Each bogie yoke of a transfer cart has two side plates, and each carries one wheel. At 160 a year, design the plate. Datum is the wheel's axis, 200 mm above the floor, and the plate's outer face, 119 mm from the bogie's centre.

On the outer face sits an axle flange with a 109.95 mm pilot, 12 mm long, and four M16 screws at ±50 mm along and ±105 mm up and down, reaching 21 mm in. On an idle wheel the pilot is the head of a separate axle, which the flange must clamp against the plate; a hub reducer's pilot is 10 mm long. Two saddles, 40 mm thick and centred at ±107 mm along, are welded to the inner face, 94 mm from the centre.

The yoke rocks about the centre at axle height. At 4° the plate must stop against the cylinder, a round of 84.7 mm radius that reaches from 40 to 142 mm above the axis. A motor begins 135 mm along from the axis. Keep 60 mm off the floor.

The wheel brings 52 kN, 131 mm outside the face.

The plate is 260 mm square and 25 thick, in weldable S355. Its height comes from the stop: an inner top edge 130 mm above the axis reaches the cylinder at 94 cos 4° - 130 sin 4° = 84.7 mm. Its width leaves 5 mm beside the motor, and it stays 70 mm off the floor.

The wheel's moment is 52 kN x 131 mm = 6.8 kNm. The far pair of screws, 235 mm from the opposite edge, takes about 15 kN each, far below an M16's preload. The threads go right through, so the screws find 21 mm of engagement.

The pilot's bore is 11.96 mm deep, held to ±0.01 mm. At 12 mm, just the length of the axle's head, ordinary tolerances could leave the head loose or the flange off its face. The axle's designer is asked to hold the head's length between 11.99 and 12.00 mm; without that, the risk stays. With it, the bore is always 0.02 to 0.05 mm shallower, and the screws draw the flange down and grip the head.

Welding would spoil camber and toe. The blank is therefore plasma-cut from thicker plate, and the outer face, the 110 mm pilot and the threads are milled in one set-up in the welded yoke. The upper corners have a 50 mm radius, the lower ones 8. Outer edges are broken by hand.

The part in OpenSCAD (millimetres):

```openscad
// Yoke cheek. Its outer face, with the pilot for a hub reducer or a stub axle, is on top; it sets camber and toe, and is cut in the welded yoke. The origin is on the wheel's axis in the inner face, with Y up.

$fn = 192;

CHEEK_T = 25;
CHEEK = 260;
CHEEK_TOP_R = 50;
CHEEK_LOW_R = 8;
CHEEK_PILOT = 110;
CHEEK_PILOT_L = 11.96;  // held to 0.01 either way: shallower than the axle's head, so that the flange grips it
CHEEK_SCREW_X = 50;
CHEEK_SCREW_Y = 105;
LEAD_IN = 0.8;
EDGE_BREAK = 0.3;  // on the outline's edges, dressed by hand
eps = 0.01;

function corners(x, y) = [[-x, -y], [x, -y], [x, y], [-x, y]];

CHEEK_HOLES = corners(CHEEK_SCREW_X, CHEEK_SCREW_Y);

// A round corner of the plate, with both rims chamfered.
module cheek_corner(r) {
    cylinder(h = CHEEK_T, r = r - EDGE_BREAK);
    translate([0, 0, EDGE_BREAK])
        cylinder(h = CHEEK_T - 2 * EDGE_BREAK, r = r);
}

module cheek_plate() {
    hull()
        for (side = [-1, 1]) {
            translate([side * (CHEEK / 2 - CHEEK_TOP_R), CHEEK / 2 - CHEEK_TOP_R, 0])
                cheek_corner(CHEEK_TOP_R);
            translate([side * (CHEEK / 2 - CHEEK_LOW_R), -CHEEK / 2 + CHEEK_LOW_R, 0])
                cheek_corner(CHEEK_LOW_R);
        }
}

module pilot() {
    translate([0, 0, CHEEK_T - CHEEK_PILOT_L])
        cylinder(h = CHEEK_PILOT_L + eps, d = CHEEK_PILOT);
    translate([0, 0, CHEEK_T - LEAD_IN])
        cylinder(h = LEAD_IN + eps, r1 = CHEEK_PILOT / 2, r2 = CHEEK_PILOT / 2 + LEAD_IN + eps);
}

difference() {
    cheek_plate();
    pilot();
    for (p = CHEEK_HOLES)
        translate([p[0], p[1], -eps])
            cylinder(h = CHEEK_T + 2 * eps, d = 16);
}
```
